Three identical wrist joints per robot arm need a housing, 90 a year. It holds gear, motor and brake in line. A side port fixes it to the link before, and the gear's output carries the next link. Peak torque is 28 N m; bending at the port reaches 40 N m.

Datum: joint axis Z crosses port axis X; +Z toward the cap.
- Gear Ø70, Z −39.65 to −13.65, then a 3 mm plate; eight M3 on Ø64, set in thread sealant, pull both against the housing. A ring on the plate, Ø50 x 2, centres it in the stator's bore; its Ø3 dowel, also on Ø64, stands 5 mm into the housing.
- Seal Ø72 x 4 from Z −37.65. A Ø73 neck turns inside the mouth, which ends at Z −41.15.
- Stator Ø50, Z −5.65 to 8.35, windings 3 mm longer each end; its leads end in a plug 6.2 x 12.
- Bearing Ø26 x 5 from Z 13.35.
- Brake on a face at Z 19.85, three M2.5 on Ø33; circuit board on three M3 posts on Ø63.
- Port: spigot Ø64.9, eight radial M3, joint plane X 50.
- Cap: plane sloping 25°, rising toward the port, through Z 26.

Wires run from board to port.

Inside the barrel the motor needs its own sleeve, with room round it for wires down to the port. Sand casting in A356 forms that room with a single core and needs no die, which suits 90 a year.

The barrel is Ø77 with a 4 mm cast wall. The stator's sleeve is tied to it by three lugs, which also carry the board's posts. A 7 mm web takes the gear's screws. Their holes run through it into the wires' room, so the sealant on the threads must keep the gear's grease back.

Seats for seal, stator and bearing are bored from the mouth in one chucking, so they share an axis. The bore stands 0.3 mm clear of the gear, which leaves its centring to the plate. A slot in the back wall lets the motor's leads through with their plug on.

The port's neck is Ø73 outside and Ø65 inside. Under 40 N m of bending it sees about 3 MPa, or 10 at the edges of its screw holes, so stress doesn't set the walls.

CAD program (CadQuery, mm):

```python
"""Small housing."""

import math
import cadquery as cq

GAP = 7
NECK_STEP, NECK_WALL, NECK_TIP, SPIGOT = 2, 4, 6, 10
LEAD = 0.5
SEAM_SLOPE = 25
STOCK, CAST_FILLET = 2, 2  # machining stock and inside corners of the castings
RECESS = 2.9
LIP = 1.5
GEAR_ROOM = 0.3
SEAL_ROOM = 1
PLATE_DOWEL = 8

# Z runs from the output to the cap, X through the side port
r, out, port, blend, seam, top = 38.5, 44.65, 50, 5, 26, 66
column, clock = 31.5, 60
wall, web, sleeve, lug, couplers = 4, 7, 28.5, 7.5, 8
gear_r, gear_length, seal = 35, 26, 4  # size 14 gear
screw, gear_circle, gear_screws, plate = 3, 32, 8, 3
stator_r, stack, winding = 25, 14, 3
bearing_r, bearing_width = 13, 5
brake_circle = 16.5
window_at = 20.5
WINDOW = (16, 7)
WINDOW_PAST = 0.5
CLEAR = 3.4
SUNK_HEAD = 6.72  # ISO 10642 M3

neck = r - NECK_STEP
spigot = neck - NECK_WALL
mouth = -out + GAP / 2
gear_face = -out + SPIGOT / 2
gear_back = gear_face + gear_length
web_face = gear_back + plate
stack_start = web_face + 2 + winding
stack_end = stack_start + stack
wall_face = stack_end + winding + 2
back = wall_face + bearing_width + LIP
floor = web_face + web

slope = math.radians(SEAM_SLOPE)
seam_plane = cq.Plane(
    origin=(0, 0, seam),
    xDir=(math.cos(slope), 0, math.sin(slope)),
    normal=(-math.sin(slope), 0, math.cos(slope)),
)
port_plane = cq.Plane(origin=(0, 0, 0), xDir=(0, 0, 1), normal=(1, 0, 0))


def level(z):
    return cq.Workplane("XY", origin=(0, 0, z))


def turn(points):
    """Revolves a half section (radius, height) about Z."""
    return cq.Workplane("XZ").polyline(points).close().revolve(360, (0, 0, 0), (0, 1, 0))


def housing_body():
    """Barrel and side port with their blend."""
    body = level(-out - 20).circle(r).extrude(out + top + 40)
    body = body.union(cq.Workplane(port_plane).circle(neck + 0.5).extrude(port + 30))
    body = body.edges().filter(lambda e: e.geomType() not in ("LINE", "CIRCLE")).fillet(blend)
    limits = cq.Workplane("XY").box(200, 200, top - mouth).translate(
        (port + NECK_TIP - 100, 0, (mouth + top) / 2))
    return body.intersect(limits)


def motor_sleeve():
    """The stator's sleeve with the three lugs that tie it to the barrel."""
    height = back - web_face
    lugs = (
        level(web_face)
        .polarArray(column, clock, 360, 3)
        .rect(2 * (r - column), lug)
        .extrude(height)
    )
    return (
        level(web_face)
        .circle(sleeve)
        .extrude(height)
        .union(lugs)
        .intersect(level(web_face).circle(r - wall + 0.3).extrude(height))
        .edges("|Z")
        .filter(lambda e: abs(math.hypot(e.Center().x, e.Center().y) - sleeve) < 0.01
                and abs(e.Center().y) > 0.01)
        .fillet(CAST_FILLET)
    )


def housing_back_room():
    """The cast room round the motor sleeve, which opens into the side port and carries the wires."""
    passage = (
        cq.Workplane(port_plane)
        .circle(spigot - STOCK)
        .extrude(port + NECK_TIP + 4)
        .cut(level(mouth).circle(r).extrude(floor - mouth))
    )
    room = level(floor).circle(r - wall).extrude(top - floor).faces("<Z").edges().fillet(CAST_FILLET)
    return room.union(passage)


def housing_bore():
    """Skirt, seal seat, room for the gear, stator seat and rear bearing seat, bored in line."""
    skirt, seal_r, start, room = neck + 0.5, gear_r + SEAL_ROOM, gear_face + 2, gear_r + GEAR_ROOM
    return turn([
        (0, mouth),
        (skirt, mouth), (skirt, start - skirt + seal_r),
        (seal_r, start), (seal_r, start + seal),
        (room, start + seal), (room, web_face),
        (stator_r + LEAD, web_face), (stator_r, web_face + LEAD), (stator_r, stack_end),
        (stator_r - 1, stack_end), (stator_r - 1, wall_face),
        (bearing_r + LEAD, wall_face), (bearing_r, wall_face + LEAD), (bearing_r, back - LIP),
        (bearing_r - 1.5, back - LIP), (bearing_r - 1.5, back + 2),
        (0, back + 2),
    ])


def motor_window():
    """The slot in the back wall that the stator's leads pass with their plug on."""
    return (
        level(back)
        .center(window_at, 0)
        .slot2D(*WINDOW, 90)
        .extrude(wall_face - back - WINDOW_PAST)
        .rotate((0, 0, 0), (0, 0, 1), clock + 240)
    )


def neck_cutter():
    """Machines the neck of a coupling on a casting."""
    tip = NECK_TIP
    points = [
        (neck, -GAP / 2), (neck, tip - LEAD), (neck - LEAD, tip),
        (spigot + LEAD, tip), (spigot, tip - LEAD), (spigot, -SPIGOT / 2),
        (0, -SPIGOT / 2), (0, tip + 4), (r + 3, tip + 4), (r + 3, -GAP / 2),
    ]
    return (
        cq.Workplane("XY")
        .polyline([(port + z, radius) for radius, z in points])
        .close()
        .revolve(360, (0, 0, 0), (1, 0, 0))
    )


def neck_hole():
    """A countersunk screw hole at the top of the neck."""
    over = 1.04
    return (
        cq.Workplane("XZ", origin=(port, 0, neck))
        .polyline([
            (0, -NECK_WALL - 0.5), (CLEAR / 2, -NECK_WALL - 0.5),
            (CLEAR / 2, -(SUNK_HEAD - CLEAR) / 2),
            (SUNK_HEAD / 2 + over, over), (0, over),
        ])
        .close()
        .revolve(360, (0, 0, 0), (0, 1, 0))
    )


housing = housing_body().cut(cq.Workplane(seam_plane).circle(2 * r).extrude(2 * r))
housing = housing.cut(housing_back_room()).union(motor_sleeve())

# What the cutter leaves standing inside the rim that meets the cap
across = 2 * (r - wall)
housing = housing.cut(
    cq.Workplane(seam_plane)
    .circle(2 * r)
    .slot2D(across / math.cos(slope) - 2, across - 7)
    .extrude(r)
)

housing = (
    housing
    .cut(housing_bore())
    .cut(level(back).circle(r - RECESS).extrude(top - back))
    .cut(motor_window())
    .cut(neck_cutter())
)

# gear screws, columns, dowel and brake screws
housing = (
    housing
    .cut(level(web_face).polarArray(gear_circle, clock + 180 / gear_screws, 360, gear_screws)
         .circle(screw / 2).extrude(web + CAST_FILLET + 1))
    .cut(level(back).polarArray(column, clock, 360, 3).circle(3 / 2).extrude(-8))
    .cut(level(web_face).center(gear_circle * math.cos(math.radians(clock)),
                                gear_circle * math.sin(math.radians(clock)))
         .circle(3.2 / 2).extrude(PLATE_DOWEL - plate + 0.5))
    .cut(level(back).polarArray(brake_circle, clock - 60, 360, 3)
         .circle(2.5 / 2).extrude(wall_face - back))
)

for k in range(couplers):
    housing = housing.cut(neck_hole().rotate((0, 0, 0), (1, 0, 0), (180 + 360 * k) / couplers))

result = housing
```
